The greased gear room of an outdoor cutting carriage has a hole that this plug closes, and the room must breathe through the plug as it warms and cools, without taking in water or garnet dust. It screws into an M10 × 1.5 hole, 8 mm deep, in a flat boss 19 mm across; on the boss lies a polyethylene sealing ring of 10.2 × 14 × 1 mm, and a porous PTFE vent, 5.1 mm across and 3 mm thick, is pressed in from the room's side. Measured from the hole's axis and the boss's face, a motor tunnel stands 14.5 mm to one side and a shield's roof 53 mm above, and 300 plugs are needed a year.

The plug has to seal the hole and still pass air. I turn it from black acetal rod: it doesn't corrode, grease doesn't harm it, and 300 a year wouldn't repay a mould.

The shank is 8 mm long, as deep as the hole, with a relief under the head. A 10 mm collar, 0.5 mm high, centres the sealing ring. If it were as high as the ring is thick, 1 mm, it would land on the rim of the threaded hole before the ring is squeezed, and the plug wouldn't seal. At 0.5 mm, with the 8 mm relief carried up to it, it leaves the head 0.5 mm of travel to squeeze the ring. The head is 14 mm across to cover that ring, and 8 mm tall so that fingers can turn it; the tunnel beside it is still 7.5 mm away.

The vent sits in a 5 mm seat at the shank's end, where its 0.1 mm of oversize holds it. The seat is 3.5 mm deep, so 0.5 mm stays free behind the vent and its whole face can breathe. From there a 2 mm bore leads up to a 1.5 mm cross hole, 4 mm above the boss. It opens at the sides of the head, where the sealing ring can't cover it.

CAD program (CadQuery, mm):

```python
"""Filler plug."""

import cadquery as cq

FILLER_HEAD_D, FILLER_HEAD_H = 14, 9
FILLER_D, FILLER_L, FILLER_NECK, FILLER_RELIEF, FILLER_RING_T = 10, 8, 8, 2.5, 1
FILLER_COLLAR = 0.5  # lower than the ring is thick, so that the head squeezes the ring
BREATHER_D, BREATHER_TOP, VENT_D, VENT_Z = 2, 5, 1.5, 4
MEMBRANE_SEAT = 5
MEMBRANE_DEPTH = 3.5


def turned(*corners):
    """Turned piece, from the (diameter, z) corners of its half section."""
    return (
        cq.Workplane("XZ")
        .polyline([(d / 2, z) for d, z in corners])
        .close()
        .revolve(360, (0, 0, 0), (0, 1, 0))
    )


part = turned(
    (0, -FILLER_L),
    (FILLER_NECK, -FILLER_L),
    (FILLER_D, 1 - FILLER_L),
    (FILLER_D, -FILLER_RELIEF),
    (FILLER_NECK, -FILLER_RELIEF),
    (FILLER_NECK, FILLER_RING_T - FILLER_COLLAR),
    (FILLER_D, FILLER_RING_T - FILLER_COLLAR),
    (FILLER_D, FILLER_RING_T),
    (FILLER_HEAD_D, FILLER_RING_T),
    (FILLER_HEAD_D, FILLER_HEAD_H - 1),
    (FILLER_HEAD_D - 2, FILLER_HEAD_H),
    (0, FILLER_HEAD_H),
)

# Breather and its membrane's seat
bottom = cq.Workplane("XY", origin=(0, 0, -FILLER_L))
breather = bottom.circle(BREATHER_D / 2).extrude(FILLER_L + BREATHER_TOP)
seat = bottom.circle(MEMBRANE_SEAT / 2).extrude(MEMBRANE_DEPTH)
vent = (
    cq.Workplane("YZ", origin=(0, 0, VENT_Z))
    .circle(VENT_D / 2)
    .extrude(FILLER_HEAD_D, both=True)
)

result = part.cut(breather).cut(seat).cut(vent)
```
